Sliding in a tubular stem, this hollow part lets a suction cup give way by 7 mm while vacuum passes through it. The stem has a guide 5 mm in diameter and 12 mm long at its lower end and a 6 mm bore above, where a 5.5 mm spring pushes down with 1.7 to 2.1 N; the cup's nipple below has an M4 thread 5.6 mm deep and a shoulder to be tightened against. The guide must seal without a ring, the only way to stop the part turning during that tightening is from above through the open stem, and 300 a year are needed.

A plain round slider that is also a seal calls for turning, here in 303 stainless, which resists wear from the guide.

The shank is 4.96 mm in diameter, 0.04 mm under the guide, and 19 mm long: 12 mm of guide plus 7 mm of travel. A 5.8 mm head, 3 mm high, rests on the guide's end and takes the spring.

The M4 stud is 4.6 mm long, 1 mm shorter than the nipple's thread, so the shoulder seats first. An undercut of 3.1 mm lets the thread run out. That neck limits the air passage: a 1.5 mm bore leaves 0.8 mm of wall there. Higher up the bore opens to 2.5 mm, drilled from the head.

The same 2.5 mm hole is broached to a hexagon for 3 mm, so a long key through the stem holds the plunger while the cup is screwed on.

CAD program (OpenSCAD, mm):

```openscad
// Plunger. The cup's shoulder lies on z = 0. A key through the open stem holds the socket in its head while the nipple is tightened.

$fn = 96;

EDGE = 0.5;  // chamfer on the stud's end
STUD_D = 4;
RELIEF = [3.1, 1.2];  // neck, width
CUP_TRAVEL = 7;
STEM_GUIDE = 12;
PLUNGER_D = 5;
PLUNGER_PLAY = 0.04;
PLUNGER_HEAD = 5.8;
PLUNGER_HEAD_L = 3;
PLUNGER_STUD = 4.6;
PLUNGER_BORE = 1.5;
PLUNGER_ROOM = 2.5;
PLUNGER_ROOM_L = 19;
PLUNGER_SOCKET = 3;

stem = CUP_TRAVEL + STEM_GUIDE;
top = stem + PLUNGER_HEAD_L;
eps = 0.01;

module hexagon(flats, height) {
    cylinder(d = flats / cos(30), h = height, $fn = 6);
}

// Stud, the groove in which its thread ends, stem and head.
module body() {
    stem_r = (PLUNGER_D - PLUNGER_PLAY) / 2;
    rotate_extrude()
        polygon([
            [0, -PLUNGER_STUD],
            [STUD_D / 2 - EDGE, -PLUNGER_STUD],
            [STUD_D / 2, -PLUNGER_STUD + EDGE],
            [STUD_D / 2, -RELIEF[1]],
            [RELIEF[0] / 2, -RELIEF[1]],
            [RELIEF[0] / 2, 0],
            [stem_r, 0],
            [stem_r, stem],
            [PLUNGER_HEAD / 2, stem],
            [PLUNGER_HEAD / 2, top],
            [0, top]
        ]);
}

difference() {
    body();
    translate([0, 0, -PLUNGER_STUD - eps])
        cylinder(d = PLUNGER_BORE, h = PLUNGER_STUD + top - PLUNGER_ROOM_L + 2 * eps);
    // The room's facets lie parallel to the socket's flats.
    translate([0, 0, top - PLUNGER_ROOM_L])
        rotate([0, 0, 180 / $fn])
            cylinder(d = PLUNGER_ROOM, h = PLUNGER_ROOM_L - PLUNGER_SOCKET + eps);
    translate([0, 0, top - PLUNGER_SOCKET])
        hexagon(PLUNGER_ROOM, PLUNGER_SOCKET + eps);
}
```
